- Closes the end of a lift motor's tubular can, under water at 1 bar, and lets the motor's cable out.
- The can's end face is the datum. The tube is aluminium, 64 mm outside and 58 mm inside. Its mouth is widened to 59.5 mm for 8.4 mm, then narrows on a 1.5 mm long cone.
- Three 3.4 mm holes go through the tube's wall 6 mm from the end, evenly spaced, for M3 screws.
- The motor's encoder ends 27 mm inside the can.
- A 6 mm cable leaves on the axis through an M12 x 1.5 gland with 6 mm of thread.
- The cap must come off for service and seal again with a new O-ring of 2 mm cord. 20 a year.

A round plug with a seal, at 20 a year, is lathe work. 6061 matches the can and doesn't set up a corrosion couple with it.

The plug reaches 16 mm into the tube, which leaves 11 mm to the encoder. Its inner part is 57.95 mm and has a groove 1.5 mm deep, so the 2 mm cord is squeezed by a quarter. In its groove the ring measures 59 mm. The can's mouth is 59.5 mm, so the ring slides past the three screw holes untouched and is only squeezed on the cone behind them.

The root steps up to 59.45 mm to fill that mouth, and there the three M3 threads are cut, 6 mm from the flange. The flange is 64 mm across and 4 mm thick, flush with the tube. Water pushes the cap inward with 0.1 × π × 29² = 264 N, which the flange takes, so the screws only hold it against handling.

CAD program (CadQuery, mm):

```python
"""Can cap."""

import math

import cadquery as cq

FIT = 0.05
PITCH = {2: 0.4, 2.5: 0.45, 3: 0.5, 4: 0.7, 5: 0.8, 6: 1, 8: 1.25}  # ISO 261, coarse
GROOVE_W = 2.7
GROOVE_H = 1.5
RELIEF = 1.5  # a bore is so much wider over its cross holes, which the O-ring passes without touching
CAN_D = 64
CAN_BORE = 58
CAN_SCREW = 6
CAN_STEP = 8.2


def ring_groove(d, z, way=1):
    """An O-ring groove in a pilot of diameter d, starting at z."""
    return [(d - FIT, z), (d - 2 * GROOVE_H, z), (d - 2 * GROOVE_H, z + way * GROOVE_W), (d - FIT, z + way * GROOVE_W)]


def stepped(bore, z, step, way=1):
    """The root at z of a pilot, stepped up to fill the widened mouth of its bore."""
    return [(bore + RELIEF - FIT, z), (bore + RELIEF - FIT, z + way * step, 0.3), (bore - FIT, z + way * step)]


CAN_CAP = [(0, -16), (CAN_BORE - FIT, -16, 1), *ring_groove(CAN_BORE, -13.2), *reversed(stepped(CAN_BORE, 0, CAN_STEP, -1)), (CAN_D, 0), (CAN_D, 4, 1), (0, 4)]


def radial(d, z, angles):
    places = []
    for a in angles:
        x, y = math.cos(math.radians(a)), math.sin(math.radians(a))
        places.append(cq.Plane(origin=(d / 2 * x, d / 2 * y, z), xDir=(-y, x, 0), normal=(x, y, 0)))
    return places


def corners(profile):
    """The points (radius, z) of a half section, with its chamfers cut."""
    out, plain = [], [cq.Vector(p[0] / 2, p[1], 0) for p in profile]
    for k, (point, here) in enumerate(zip(profile, plain)):
        near = [plain[k - 1], plain[(k + 1) % len(plain)]]
        out += [here + (q - here).normalized() * point[2] for q in near] if len(point) > 2 else [here]
    return [(p.x, p.y) for p in out]


def holes(body, places, d, depth):
    """Plain holes; each place's z points out of the metal."""
    for place in places:
        body = body.cut(cq.Workplane(place).circle(d / 2).extrude(-depth))
    return body


def tapped(body, places, d, depth):
    """Blind threads, drilled two pitches deeper."""
    pitch = PITCH[d]
    body = holes(body, places, d, depth)
    return holes(body, places, d - pitch, depth + 2 * pitch)


CAN_SCREWS = (90, 210, 330)

cap = cq.Workplane("XZ").polyline(corners(CAN_CAP)).close().revolve(360, (0, 0, 0), (0, 1, 0))
cap = holes(cap, [cq.Plane(origin=(0, 0, 4))], 12, 20)  # EN 60423, M12 x 1.5
cap = tapped(cap, radial(CAN_BORE + RELIEF, -CAN_SCREW, CAN_SCREWS), 3, 6.8)

result = cap
```
